We need the floor plate of a two-wheeled classroom robot, 300 a year. Everything bolts to it. Datum is its centre, x to the tail, y to the right, in mm.

- Wheels: 56 × 20, centred at (28, ±90). Their hubs reach in to y = ±72.
- Nine M3 deck posts: (−90.5, ±41.5), (−21, ±81.5), (69.5, ±65.5), (98, ±21), (3, 50.5).
- Right drive: M3 at (22.4, 18), (22.4, 58), (46.1, 58); 2.6 mm pegs, 2 long, at (45, 14), (34, 52). The left drive is the same, turned 180° about (28, 0).
- Circuit board: M2 at (−102, ±32), (−28, ±32).
- Castor: M2 at (−92.5, 0), (−71.5, 0).
- Line sensors, 7 mm square, pass through at (−100, ±13).
- A cable bundle 5.6 wide is tied down at (28, 0).

A 100 N hand on the deck arrives through the posts and the drives. Stay within 260 × 220.

Every feature is a hole or an edge, so a flat plate does the job. I laser it from 3 mm cast acrylic, which needs no tool and lets all the hole positions come from one cut.

The outline is an oval, 236 × 200 mm. The width matches the tyres' outer faces, and the length carries the plate past the front sensors and board screws. Each wheel notch is 64 mm long, 4 mm more than the tyre at each end. Its inner edge is at 71 mm, 9 mm clear of the tyre. The inner corners of the notch are rounded by 1.5 mm, because acrylic cracks from sharp inside corners; the front corner at the rim is rounded by 10 mm.

M3 screws get 3.4 mm holes and M2 screws 2.4 mm. The pegs get 3 mm holes, which locate the drives without forcing the plate. The sensor windows are 9 mm square, 1 mm clear all round. Two slots of 3.5 × 2.2 mm beside the cable bundle take a tie.

The part in build123d (millimetres):

```python
"""Base."""

from build123d import *

AXLE_X = 28
PLATE_T = 3
BASE_W, BASE_L = 200, 236
BASE_NOTCH_L = 64
NOTCH_Y = 71
NOTCH_FRONT_R = 10
CORNER_R = 1.5
POST_PAIRS = [(-90.5, 41.5), (-21, 81.5), (69.5, 65.5), (98, 21)]
WINDOW_POST = (3, 50.5)
POSTS = [(x, side * y) for x, y in POST_PAIRS for side in (-1, 1)] + [WINDOW_POST]
M3_CLEAR = 3.4
M2_CLEAR = 2.4
CRADLE_Y = (18, 29)
MOUNTS = [(-5.6, CRADLE_Y[0]), (-5.6, 58), (18.1, 58)]
FOOT_PEGS = [(17, 14), (6, 52)]
FOOT_PEG_HOLE = 3
CASTOR_X = -82
CASTOR_SCREW_PITCH = 21
CASTOR_SCREWS = [(CASTOR_X + side * CASTOR_SCREW_PITCH / 2, 0) for side in (-1, 1)]
BOARD_SCREWS = [(x, side * 32) for x in (-102, -28) for side in (-1, 1)]
LINE_SENSORS = [(-100, side * 13) for side in (-1, 1)]
LINE_SENSOR_WINDOW = 9
WIRE_PITCH = 1.4
TIE_T = 1
TIE_SLOT = (3.5, 2.2)
BUNDLE_COLUMNS = 4
BUNDLE_W = BUNDLE_COLUMNS * WIRE_PITCH


def on_both_drives(points):
    """Points of the gear case, as they lie on the base for the left and the right drive."""
    return [(AXLE_X + side * x, side * y) for side in (-1, 1) for x, y in points]


def corners_at(sketch, test):
    return [v for v in sketch.vertices() if test(round(v.X, 3), round(abs(v.Y), 3))]


def plate_outline(width, length, notch, setback=0):
    """The oval with its two wheel notches."""
    with BuildSketch() as outline:
        with Locations((setback, 0)):
            SlotOverall(length, width)
        with Locations(*[(AXLE_X, side * (NOTCH_Y + width / 4)) for side in (-1, 1)]):
            Rectangle(notch, width / 2, mode=Mode.SUBTRACT)
        fillet(corners_at(outline, lambda x, y: x == AXLE_X - notch / 2 and y > NOTCH_Y), NOTCH_FRONT_R)
        fillet(corners_at(outline, lambda x, y: x == AXLE_X + notch / 2 or y == NOTCH_Y), CORNER_R)
    return outline.sketch


with BuildPart() as base:
    with BuildSketch():
        add(plate_outline(BASE_W, BASE_L, BASE_NOTCH_L))
        with Locations(*POSTS, *on_both_drives(MOUNTS)):
            Circle(M3_CLEAR / 2, mode=Mode.SUBTRACT)
        with Locations(*on_both_drives(FOOT_PEGS)):
            Circle(FOOT_PEG_HOLE / 2, mode=Mode.SUBTRACT)
        with Locations(*BOARD_SCREWS, *CASTOR_SCREWS):
            Circle(M2_CLEAR / 2, mode=Mode.SUBTRACT)
        with Locations(*LINE_SENSORS):
            RectangleRounded(LINE_SENSOR_WINDOW, LINE_SENSOR_WINDOW, CORNER_R, mode=Mode.SUBTRACT)
        with Locations(*on_both_drives([(0, (BUNDLE_W + TIE_SLOT[1]) / 2)])):
            RectangleRounded(*TIE_SLOT, TIE_T / 2, mode=Mode.SUBTRACT)
    extrude(amount=PLATE_T)

result = base.part
```
